A fixed pin carries the belt idler of a robot's vertical axis; the yearly need is 300. It is pressed into a reamed 6 mm hole in an aluminium block 6 mm thick, whose top face is the datum and has a recess 7.6 mm wide and 1 mm deep round the hole; nothing may stand out below the block. Above the face it carries two 684 bearings (bore 4 mm, inner ring 5.6 mm outside) with a spacer, a stack that runs from 0.5 to 13.5 mm up and is kept on by a DIN 6799 clip, size 3.2 and 0.6 mm thick, while the belt's two strands together pull sideways with up to 252 N at 7 mm and a moving slide passes 19 mm above the face.

Bending just under the first bearing decides the material. There the pin is 3.99 mm thick and the belt pulls 6.5 mm higher up, so the stress is 252 x 6.5 / 6.24 = 262 MPa. C45, which yields at about 340 MPa or more, carries that, but the belt mustn't be set much too tight.

The pin is turned from bar, journal first, then the foot in a collet. The foot is 6.03 mm, a 0.03 mm press fit, and ends 0.2 mm inside the block. A 7.4 mm collar fills the recess and stops the pin at the right depth. Above it a 5.4 mm shoulder, 0.5 mm high, touches only the inner ring, so the outer ring turns free.

The journal is 0.01 mm under the bearing's bore, so the rings slip on by hand. The clip's groove is 0.65 mm wide and starts 0.05 mm above the stack. It lies beyond the belt load, so it doesn't weaken the pin. The tip ends 15.5 mm up, 3.5 mm short of the slide.

The model, in CadQuery:

```python
"""Z idler pin. Origin on its axis at the motor's face, 8 mm below the top face of the tensioner, the aluminium block that holds it."""

import cadquery as cq

Z_GUIDE_SEAT = 8  # above the motor's face
Z_BELT_WIDTH = 10
Z_BELT_EDGE = 10  # above the motor's face
Z_BELT_LOW = Z_BELT_EDGE - 1.5
Z_BELT_HIGH = Z_BELT_EDGE + Z_BELT_WIDTH + 1.5
BEARING_BORE = 4  # bearing 684
CLIP_GROOVE_D, CLIP_T = 3.2, 0.6  # DIN 6799
PIN_FOOT_D = 6
PIN_PRESS = 0.03
PIN_COLLAR_D = 7.4
Z_TENSIONER_FLOOR = 2
Z_PIN_SEAT = 7


def turned(profile):
    """A section of (diameter, z) corners, revolved about z."""
    return (
        cq.Workplane("XZ")
        .polyline([(d / 2, z) for d, z in profile])
        .close()
        .revolve(360, (0, 0, 0), (0, 1, 0))
    )


def journal():
    """An idler pin from its bearing shoulder up: a g6 journal, on which the inner rings slip, clip groove and lead-in."""
    d, groove, top = BEARING_BORE - 0.01, CLIP_GROOVE_D, Z_BELT_HIGH + 0.05
    return [(d, Z_BELT_LOW), (d, top), (groove, top), (groove, top + CLIP_T + 0.05), (d, top + CLIP_T + 0.05),
            (d, Z_BELT_HIGH + 1.7), (d - 0.6, Z_BELT_HIGH + 2), (0, Z_BELT_HIGH + 2)]


def pin_foot(end, seat):
    """An idler pin up to its collar: it is pressed into the tensioner."""
    foot = PIN_FOOT_D + PIN_PRESS
    return [(0, end), (foot - 0.6, end), (foot, end + 0.8), (foot, seat), (PIN_COLLAR_D, seat)]


def z_idler_pin_profile():
    top, shoulder = Z_GUIDE_SEAT, 5.4
    return [*pin_foot(Z_TENSIONER_FLOOR + 0.2, Z_PIN_SEAT), (PIN_COLLAR_D, top), (shoulder, top), (shoulder, Z_BELT_LOW), *journal()]


result = turned(z_idler_pin_profile())
```
